A rubber strap handle lifts the tackle tray of a fishing seat box by its lid. This part holds one end of the strap on the lid; the same part, turned round, holds the other. 6,000 a year.

- The lid is a 1.2 mm aluminium panel with a 3.8 mm hole at each end of the handle. Datum: that hole, on the panel's upper face.
- The strap ends in a flat tab, 22 mm wide and 5 mm thick, which lies on the panel, has an 8.2 mm hole over the datum and ends 9 mm beyond it.
- On the handle's side, the strap rises from the tab between 12 and 20 mm from the datum and must be free to flex.
- Fastened from under the lid with a 3.5 x 13 mm tapping screw.
- Each end pulls with up to 50 N when a full tray is swung about.
- Wet hands, mud and sun; no sharp edges.

The strap is soft, so a screw head alone could pull through its tab. This mount covers the tab and traps it. It is a PA6-GF30 moulding, 31.4 x 30 mm and 17.4 mm high, with 2.5 mm walls and a top that slopes down 10 degrees away from the handle.

A boss of about 7 mm comes down through the tab's 8.2 mm hole and stands on the panel. It takes the sideways pull, and the screw tightens against it instead of squeezing the rubber. The pilot hole is 2.8 mm wide and 12.7 mm deep, room for the 11.8 mm of screw that passes the panel.

A 2 mm rib across the inside ends 5 mm above the panel, right on the tab, and stops it from lifting.

The side towards the handle is open to 9 mm from the datum and 24.4 mm wide at its foot. That leaves the strap 3 mm to flex and 1.2 mm on each side. The mould's core shuts off in this opening, so it needs no slide.

The opening lies next to the hand, and without a radius its upright edges would come to a point of about 64 degrees at the foot. So these edges, the opening's upper edges and the top's rim are rounded by 1 mm. At the roof, the opening's inner corners have a radius of about 1.2 mm (2 mm at the foot, less the draft), which lets the round run on through them. The mould parts along the opening's rounds, and the rim's outer round lies in its upper half, so they ask for no slide. The roof's lower edge stays plain, as it faces down into the gap behind the strap, out of the fingers' way.

The model, in FreeCAD:

```python
"""Handle mount."""

from math import radians, tan

import FreeCAD as App
import Part
from FreeCAD import Vector

DRAFT = 1
WALL = 2.5
PILOT = 2.8
EDGE = 1  # the round on the top's rim and the opening's edges
HANDLE_W = 22
HANDLE_TAB, HANDLE_MOUNT, MOUNT_SLOPE = 5, (-16, 17, 30, 18), 10  # the mount's inner end, outer end, width and height


def lean(length, angle):
    return length * tan(radians(angle))


def rounded_rect(x, length, width, radius, z):
    """A wire around a rounded rectangle centred on (x, 0) at height z."""
    dx, dy = length / 2 - radius, width / 2 - radius
    corners = [(dx, dy), (-dx, dy), (-dx, -dy), (dx, -dy)]
    arcs = [
        Part.makeCircle(radius, Vector(x + cx, cy, z), Vector(0, 0, 1), 90 * i, 90 * (i + 1))
        for i, (cx, cy) in enumerate(corners)
    ]
    edges = []
    for i, arc in enumerate(arcs):
        following = arcs[(i + 1) % 4]
        edges += [arc, Part.makeLine(arc.Vertexes[-1].Point, following.Vertexes[0].Point)]
    return Part.Wire(edges)


def drafted_block(x, length, width, radius, height, taper):
    """A rounded block that narrows upward from z = 0."""
    inset = lean(height, taper)
    bottom = rounded_rect(x, length, width, radius, 0)
    top = rounded_rect(x, length - 2 * inset, width - 2 * inset, radius - inset, height)
    return Part.makeLoft([bottom, top], True, True)


def handle_gate():
    return drafted_block(-19.5, 21, HANDLE_W + 2.4, 2, 20, 3)


x0, x1, w, h = HANDLE_MOUNT
roof = h - lean(-x0, MOUNT_SLOPE) - 1


def block(wall):
    """The drafted block under the sloping top, inset by the wall."""
    outline = Part.makePolygon([
        Vector(x0, -w, 0),
        Vector(x1, -w, 0),
        Vector(x1, -w, h - wall - lean(x1 - x0, MOUNT_SLOPE)),
        Vector(x0, -w, h - wall),
        Vector(x0, -w, 0),
    ])
    profile = Part.Face(outline).extrude(Vector(0, 2 * w, 0))
    body = drafted_block((x0 + x1) / 2, x1 - x0 - 2 * wall, w - 2 * wall, 5 - wall, h, 4)
    return body.common(profile)


def hang(feature):
    """The feature turned over, to narrow downward from the roof."""
    return feature.rotated(Vector(0, 0, 0), Vector(1, 0, 0), 180).translated(Vector(0, 0, roof))


def rectangle(length, width, z):
    return Part.makePlane(length, width, Vector(-length / 2, -width / 2, z)).OuterWire


post = hang(Part.makeCone(7.5 / 2, 7.5 / 2 - lean(roof, DRAFT), roof))

rib_h = roof - HANDLE_TAB
rib_inset = lean(rib_h, DRAFT)
rib = hang(Part.makeLoft(
    [rectangle(2, w - 3, 0), rectangle(2 - 2 * rib_inset, w - 3 - 2 * rib_inset, rib_h)], True, True
))  # a rib that holds the strap's tab down
pilot = Part.makeCylinder(PILOT / 2, roof - 1.5)

outside = block(0).cut(handle_gate())
top = max(outside.Faces, key=lambda f: f.CenterOfMass.z)
left = min(e.CenterOfMass.x for e in outside.Edges)
upright = [e for e in outside.Edges if e.CenterOfMass.x < left + 0.001]
edges = top.Edges + upright  # round the top, and the opening's upright edges
mount = outside.makeFillet(EDGE, edges).cut(block(WALL)).fuse(post).fuse(rib).cut(pilot).removeSplitter()

result = mount
Part.show(result)
```
